Two folding blades are held on a drone's motor between this piece and a 3 mm plate above it. Heights are in mm from the motor's top.

- Motor: a pilot of 14.94 diameter, 4 high, and M4 threads at (±11, ±11). Its top is flat to radius 22, steps down to −1 at radius 23, then slopes evenly to −5.5 at radius 50.5.
- Blade pivots: 36 each side of the axis, on shoulder screws with an 8 × 20 shoulder. Their heads, 13 across and 5.5 high, are underneath; their nuts clamp on the shoulder above the plate.
- Each blade's root with its washers is 12.2 high and turns ±115° within a 15 radius.
- The plate has the same pivot and screw holes and is held by the motor's M4 screws.
- Each blade pulls 2.5 kN at full speed; lift 190 N, torque 9 N m.
- Outdoors, wet.
- 18,000 a year.

The shoulder's length settles the thickness: 20 − 12.2 − 3 leaves a bar of 4.8 mm. Piece and plate share the blade's pull, so 1,250 N bears on 8 × 4.8 mm, or 33 MPa. Beside the pivot hole the 26 mm wide bar sees about 15 MPa. Die-cast A380 bears that, and casting suits 18,000 a year.

The bar stands 3.8 mm above the motor on a pilot ring and four feet. That makes room for the screw heads over the falling motor top, with about 0.4 mm to spare, so a pivot screw can't drop out even if it loses its nut.

Four posts rise 12.2 mm above the bar to carry the plate. The M4 screws pass through them and clamp metal on metal, which leaves the blades free to turn. The posts end 15.5 mm from the middle, clear of the roots, which reach in to 21 mm. The centre and pivot holes are cast small and reamed in a jig, which keeps both blades at one radius.

The part in FreeCAD (millimetres):

```python
"""Propeller hub. The bar stands on a pilot ring and four feet, with the blade bolts' heads shut in under it."""

import math
import FreeCAD as App
import Part
from FreeCAD import Vector

Z = Vector(0, 0, 1)
BOTH = (1, -1)
CLEAR = {3: 3.4, 4: 4.5, 5: 5.5, 8: 8.4}  # clearance holes, ISO 273
PILOT_D = 15
HUB_SCREWS = [(x * 11, y * 11) for x in BOTH for y in BOTH]
HUB_UNDER = 3.8
HUB_TOP = 8.6
WASHER_T = 1.6
BLADE_ROOT_T = 8
BLADE_PIVOT = 36
SHOULDER_D = 8
WAVE_SET = 1
HUB_GAP = BLADE_ROOT_T + 2 * WASHER_T + WAVE_SET


def tan(degrees):
    return math.tan(math.radians(degrees))


def peg(at, way, d, length, draft=0.0):
    """A round boss or hole from a point along a direction; it narrows by the draft angle."""
    if draft:
        return Part.makeCone(d / 2, d / 2 - length * tan(draft), length, Vector(*at), way)
    return Part.makeCylinder(d / 2, length, Vector(*at), way)


def tapered_bar(end_r, middle_r, draft):
    """The slot with a round middle; its walls lean in, with a small cone in each inner corner."""
    inset = (HUB_TOP - HUB_UNDER) * tan(draft)
    neck = math.sqrt(middle_r**2 - end_r**2)  # where the straight sides meet the round middle
    turn = math.degrees(math.atan2(neck, end_r))

    low = Vector(BLADE_PIVOT, -end_r, HUB_UNDER)
    high = Vector(BLADE_PIVOT, -end_r + inset, HUB_TOP)
    end = Part.makeLine(low, high).revolve(Vector(BLADE_PIVOT, 0, 0), Z, 180)

    sides = {}
    for y in BOTH:
        corner = Vector(neck, y * end_r, HUB_UNDER)
        foot = Vector(neck, y * (end_r - inset), HUB_TOP)
        flat = Part.makePolygon([
            corner,
            Vector(BLADE_PIVOT, y * end_r, HUB_UNDER),
            Vector(BLADE_PIVOT, y * (end_r - inset), HUB_TOP),
            foot,
            corner,
        ])
        cone = Part.makeLine(corner, foot).revolve(corner, Vector(0, 0, -y), turn)
        sides[y] = [Part.Face(flat), cone]

    scale = (middle_r - inset) / middle_r
    low = Vector(neck, end_r, HUB_UNDER)
    high = Vector(neck * scale, end_r * scale, HUB_TOP)
    middle = Part.makeLine(low, high).revolve(Vector(0, 0, 0), Z, 2 * turn)

    # Half of the walls, in order round the bar; the other half is turned about the hub axis
    walls = sides[-1][::-1] + [end] + sides[1] + [middle]
    walls += [wall.rotated(Vector(0, 0, 0), Z, 180) for wall in walls]

    caps = []
    for z in (HUB_UNDER, HUB_TOP):
        rim = [
            e for wall in walls for e in wall.Edges
            if not e.Degenerated and all(abs(v.Z - z) < 1e-6 for v in e.Vertexes)
        ]
        caps.append(Part.Face(Part.Wire(rim)))
    return Part.Solid(Part.Shell(walls + caps))


HUB_BORES = [(0, PILOT_D), (BLADE_PIVOT, SHOULDER_D), (-BLADE_PIVOT, SHOULDER_D)]

top = HUB_TOP + HUB_GAP
bar = tapered_bar(13, 22, draft=2)
bosses = [peg((0, 0, HUB_UNDER), -Z, 25, HUB_UNDER, draft=3)]
holes = []
for x, y in HUB_SCREWS:
    bosses.append(peg((x, y, HUB_UNDER), -Z, 10, HUB_UNDER, draft=3))
    bosses.append(peg((x, y, HUB_TOP), Z, 9, HUB_GAP, draft=2))
    holes.append(peg((x, y, 0), Z, CLEAR[4], top))
for x, d in HUB_BORES:
    holes.append(peg((x, 0, 0), Z, d, HUB_TOP))

piece = bar.multiFuse(bosses).removeSplitter()
result = piece.cut(holes).removeSplitter()
Part.show(result)
```
